Anyone must be able to stop a robotic mower with a slap on its top. This is the piece they hit.

Datum: centre of the recess's floor; x along the mower, y across, z up.

- Recess: 41 mm (x) by 75 mm (y), corner radius 15.5, 8.5 mm deep.
- Two steel pins, 5 mm thick and knurled at the top, slide in the deck at y ±25 and move with the piece. At rest their tops are at z 14.5.
- Round each pin stands a collar, 9.4 mm inside and 13.6 mm outside, up to z 12.5.
- Return spring on the axis: 6.4 mm outside, 0.7 mm wire, 21 mm free, 1.13 N/mm; 5 to 7 N at rest.
- Magnet, 8 x 5 mm, at x -10.5, its underside at z 3 at rest.
- Travel 3 mm, then a firm stop under 150 N anywhere.
- Sun and rain; 20,000 a year.

The piece is a hollow cap, 74 x 40 mm, moulded in red ASA, which holds its colour outdoors. About 0.5 mm of gap all round keeps it from rubbing in the recess.

Its rim hangs 3 mm above the floor at rest and is the stop: a 150 N slap goes through the walls, over 2 mm thick, and the magnet's boss into the deck and not into the pins. The magnet lies flush with the end of that boss, so on a flat floor it strikes too, and such magnets chip. It can't sit higher, as its underside must be at z 3 at rest. So the deck's designer is asked for a hollow in the recess's floor before the deck's mould is cut: centred under the magnet at x -10.5, y 0, 9 mm across and 0.5 mm deep. The magnet then stops 0.5 mm short of the hollow's bottom, and the boss, 11.2 mm across, lands round it on a ring 1.1 mm wide. The underside of the crown is at z 16, so it still clears the collars by 0.5 mm when pressed. That height also sets the spring: 5 mm of squeeze gives 5.7 N at rest and 9.1 N at the bottom.

Two bosses go down inside the collars and hold the pins. They must be parallel or the button binds, so their seats are moulded small and then drilled together in a jig to 4.9 mm, for a press fit 11.5 mm deep. A short stub centres the spring, and a pocket takes the magnet. The top edge is bevelled.

CAD program (FreeCAD, mm):

```python
"""Stop button at rest, drawn where it sits in the mower: the brief's datum lies at (-106, -33, 194.5)."""

import math
import FreeCAD as App
import Part
from FreeCAD import Vector

RIB_DRAFT = 0.6
POD_Y = -33
STOP_X, STOP_SIZE, STOP_R = -106, (40, 74), 15
STOP_FLOOR, STOP_TRAVEL, STOP_TOP = 194.5, 3, 213
STOP_POST = 25
STOP_BOSS_R = 4.3
STOP_SEAT_D, STOP_CORE_D, STOP_PIN_TIP = 4.9, 4.4, 209  # the pins' seats are cored, then drilled
STOP_CEILING, STOP_MAGNET_X, STOP_MAGNET = STOP_TOP - 2.5, STOP_X - 10.5, (8, 5)


def rise(run, angle):
    return run * math.tan(math.radians(angle))


STOP_POSTS = [(STOP_X, POD_Y + s * STOP_POST) for s in (-1, 1)]


def stop_outline(z, inset):
    """The button's rounded outline at height z, drawn in by inset."""
    r = STOP_R - inset
    bends = []
    for a, b, start in ((-1, -1, 180), (1, -1, 270), (1, 1, 0), (-1, 1, 90)):
        centre = Vector(STOP_X + a * (STOP_SIZE[0] / 2 - STOP_R), POD_Y + b * (STOP_SIZE[1] / 2 - STOP_R), z)
        angles = [math.radians(start + turn) for turn in (0, 45, 90)]
        bends.append([centre + Vector(r * math.cos(t), r * math.sin(t), 0) for t in angles])
    edges = []
    for bend, after in zip(bends, bends[1:] + bends[:1]):
        edges.append(Part.Arc(*bend).toShape())
        edges.append(Part.makeLine(bend[2], after[0]))
    return Part.Wire(edges)


def stepped(levels):
    """A solid through the button's plan at several levels (z, inset)."""
    return Part.makeLoft([stop_outline(z, inset) for z, inset in levels], True, True)


def post(at, r, z0, z1, draft=RIB_DRAFT):
    """A round post or hole of radius r at z0, narrowing toward z1."""
    return Part.makeCone(r, r - rise(z1 - z0, draft), z1 - z0, Vector(at[0], at[1], z0))


def boss(at, tip, root, r):
    """A screw boss of radius r at its tip, widening toward its root."""
    return post(at, r, tip, root, -RIB_DRAFT)


def lead_in(at, mouth, r, lead):
    """The flare at a hole's mouth, begun 0.2 below it."""
    return Part.makeCone(r + lead + 0.2, r, lead + 0.2, Vector(at[0], at[1], mouth - 0.2))


def pilot(at, mouth, floor, d, lead=0.4):
    """A cored hole with a lead-in at its mouth."""
    return lead_in(at, mouth, d / 2, lead).fuse(post(at, d / 2, mouth + lead, floor))


def seat(at, mouth, floor, d, lead=0.4):
    """A parallel bore with a lead-in, for a shaft, rod or bush."""
    bore = Part.makeCylinder(d / 2, floor - mouth - lead, Vector(at[0], at[1], mouth + lead))
    return lead_in(at, mouth, d / 2, lead).fuse(bore)


skirt_z, ceiling, (magnet_d, magnet_h) = STOP_FLOOR + STOP_TRAVEL, STOP_CEILING, STOP_MAGNET
magnet_at = (STOP_MAGNET_X, POD_Y)

button = stepped([(skirt_z, 0), (STOP_TOP - 3, 0.3), (STOP_TOP, 4)])
button = button.cut(stepped([(skirt_z - 1, 2.2), (STOP_TOP - 4.2, 2.5), (ceiling, 4.6)]))

bosses = [boss(at, skirt_z, ceiling + 1, STOP_BOSS_R) for at in STOP_POSTS]
bosses += [boss((STOP_X, POD_Y), ceiling - 3, ceiling + 1, 2.1), boss(magnet_at, skirt_z, ceiling + 1, magnet_d / 2 + 1.6)]
button = button.multiFuse(bosses).removeSplitter()

for at in STOP_POSTS:
    button = button.cut(seat(at, skirt_z, STOP_PIN_TIP, STOP_SEAT_D))
    button = button.cut(post(at, STOP_CORE_D / 2, skirt_z, ceiling))

# The magnet ends flush with its boss, which lands round the hollow asked for in the deck's floor
button = button.cut(pilot(magnet_at, skirt_z, skirt_z + magnet_h, magnet_d + 0.15))
button = button.cut(post(magnet_at, magnet_d / 2 - 0.8, skirt_z, ceiling))

result = button.removeSplitter()
Part.show(result)
```
